Toothed wheel for a servo motor's output: 22 teeth, 3 mm pitch GT, for a belt 15 mm wide. Peak torque is 2.86 N m, both ways, and the belt loads the wheel with up to 330 N.

From the front bearing's face, the wheel starts at z = 15.5 against a steel disc, whose cone guides the belt there. The shaft is 10.98 mm and ends at z = 28.5. Its 4 mm key has round ends, stops at z = 26 and stands 7 mm from the axis. A cap with its own flange closes the outer end: its spigot, 10.9 mm across and 3 mm long, enters the wheel's bore, and a screw through it clamps the wheel. The spigot must not touch the shaft, or nothing is clamped. Oil harms the belt. We make 6,000 a year.

The length comes from two conditions. The belt needs 15 mm plus some play, and the cap's spigot must stay off the shaft's end, which takes more than 16 mm. At 16.5 mm the belt has 0.75 mm a side and the spigot clears the shaft by 0.5 mm.

But for a 0.3 mm chamfer at each end of the bore, which the punches form, the section is the same all along, teeth and keyway included, so it is pressed from steel powder and sintered; only the 11 mm bore is sized. The surface is blackened dry, because an oiled finish would get into the belt.

Over the teeth it measures 20.25 mm, with grooves 1.14 mm deep and tips rounded to 0.3 mm. The keyway reaches 7.3 mm from the axis under a tooth, and the thinnest wall to a groove is 1.6 mm. Key and wheel overlap by 8.5 mm of straight flank, 1.9 mm high: 2.86 N m at a radius of 6.1 mm presses there with 29 MPa.

CAD program (FreeCAD, mm):

```python
"""Pulley. Here z = 0 is its end against the disc, 15.5 mm from the front bearing's face, and z runs toward the cap."""

from math import acos, cos, pi, sin

import FreeCAD as App
import Part
from FreeCAD import Vector

LEAD_IN = 0.3
SHAFT_D = 11
KEY_W = 4
KEYWAY_TO = 7.3
KEYWAY_R = 0.16
PULLEY_TEETH, BELT_PITCH, PULLEY_W = 22, 3, 16.5  # 3GT, for a 15 mm belt, which bears 300 N where peak torque pulls 272
PULLEY_D = PULLEY_TEETH * BELT_PITCH / pi - 0.76
GROOVE_DEPTH, GROOVE_R, TIP_R = 1.14, 0.9, 0.3


def polar(r, angle):
    return Vector(r * cos(angle), r * sin(angle), 0)


def flip(p):
    return Vector(p.x, -p.y, p.z)


def keyway(width, to, length):
    box = Part.makeBox(to, width, length, Vector(0, -width / 2, 0))
    corners = [e for e in box.Edges
               if abs(e.CenterOfMass.x - to) < 0.01 and abs(e.CenterOfMass.z - length / 2) < 0.01
               and abs(e.Length - length) < 0.01]
    return box.makeFillet(KEYWAY_R, corners)


def bore(d, length):
    r = d / 2
    return [
        Part.makeCylinder(r, length),
        Part.makeCone(r + LEAD_IN, r, LEAD_IN),
        Part.makeCone(r, r + LEAD_IN, LEAD_IN, Vector(0, 0, length - LEAD_IN)),
    ]


def pulley_face():
    """A tooth stands over the keyway."""
    r = PULLEY_D / 2
    groove_at = r - GROOVE_DEPTH + GROOVE_R
    tip_at = r - TIP_R

    # One groove on the x axis, with its rounded tips and the land that follows it
    tip_angle = acos((groove_at**2 + tip_at**2 - (GROOVE_R + TIP_R)**2) / (2 * groove_at * tip_at))
    tip = polar(tip_at, tip_angle)
    outward = polar(1, tip_angle)
    inward = (Vector(groove_at, 0, 0) - tip).normalize()
    low = tip + inward * TIP_R
    middle = tip + (inward + outward).normalize() * TIP_R
    high = tip + outward * TIP_R
    arcs = [
        (flip(high), flip(middle), flip(low)),
        (flip(low), Vector(r - GROOVE_DEPTH, 0, 0), low),
        (low, middle, high),
        (high, polar(r, pi / PULLEY_TEETH), polar(r, 2 * pi / PULLEY_TEETH - tip_angle)),
    ]

    edges = []
    for i in range(PULLEY_TEETH):
        turn = App.Rotation(Vector(0, 0, 1), (i + 0.5) * 360 / PULLEY_TEETH)
        for arc in arcs:
            edges.append(Part.Arc(*[turn.multVec(p) for p in arc]).toShape())
    return Part.Face(Part.Wire(edges))


part = pulley_face().extrude(Vector(0, 0, PULLEY_W))
for tool in bore(SHAFT_D, PULLEY_W):
    part = part.cut(tool)
part = part.cut(keyway(KEY_W, KEYWAY_TO, PULLEY_W))

result = part
Part.show(result)
```
